- Backs the thrust bearing that holds a helicopter blade's grip against centrifugal pull.
- Pull: 3.3 kN, steady in flight, from the grip's shoulder outward into the bearing.
- Grip: a 22 mm bore, chamfered 0.4 mm at its mouth, opens into a 24.5 mm bore. The step between them is the only support. A ball bearing sits in the 22 mm bore, 0.5 mm below the step. Its inner ring stays with the spindle and must not be touched.
- Thrust bearing: race 24 mm outside, 11 mm bore. Its near face stands 3 mm from the step.
- A 10 mm spindle runs through the middle. It does not turn with the grip, which swings through some 30° of pitch, and must not be touched.
- Some rain may get in.
- Two per machine, 400 a year.

Left to itself, the race would hang over a 22 mm hole and rest only on its rim. A flat ring between race and step stiffens it, though the ring spans the same hole and must itself stand the bending.

The ring fills the 3 mm space. It is 24.3 mm outside, which drops freely into the 24.5 mm bore and reaches as far over the step as it can. After both chamfers it bears between 22.8 and 23.7 mm diameter, about 33 mm². The pull then presses with 3,300 / 33 = 100 MPa. That is high for a soft alloy but easy for 7075-T6, so I choose that. Wet 7075 pits where it lies against steel, so the ring is anodised.

The pull also dishes the ring: the balls press at about 17 mm diameter, and the step holds it at about 23.2 mm. With that lever of 3.1 mm the couple is 3,300 × 3.1 / 2π = 1,630 N mm. Even with no help from the race, the stress at the bore is 6 × 1,630 / (3² × 6 × ln(12.15 / 6)) = 257 MPa, against a yield of some 480 MPa. The bore's edge sinks by less than 0.1 mm, so it stays clear of the ball bearing.

The bore is 12 mm. It clears the spindle by 1 mm all round and still leaves metal under nearly the whole width of the race. The ring is turned from both ends, with 0.3 mm chamfers on the outer edges and both faces flat.

The model, in FreeCAD:

```python
"""Thrust seat."""

import FreeCAD as App
import Part
from FreeCAD import Vector

THRUST_SEAT_T = 3


def revolved(profile):
    """Revolves (radius, z) points about the Z axis."""
    points = [Vector(r, 0, z) for r, z in profile]
    face = Part.Face(Part.makePolygon(points + points[:1]))
    return face.revolve(Vector(0, 0, 0), Vector(0, 0, 1), 360)


def bush(bore, d, length, edge=0.3):
    return revolved([(bore / 2, 0), (d / 2 - edge, 0), (d / 2, edge), (d / 2, length - edge), (d / 2 - edge, length), (bore / 2, length)])


def make_thrust_seat():
    """Lies on the grip's shoulder and backs the thrust bearing, which takes the blade's pull of 3.3 kN"""
    return bush(12, 24.3, THRUST_SEAT_T)


result = make_thrust_seat()
Part.show(result)
```
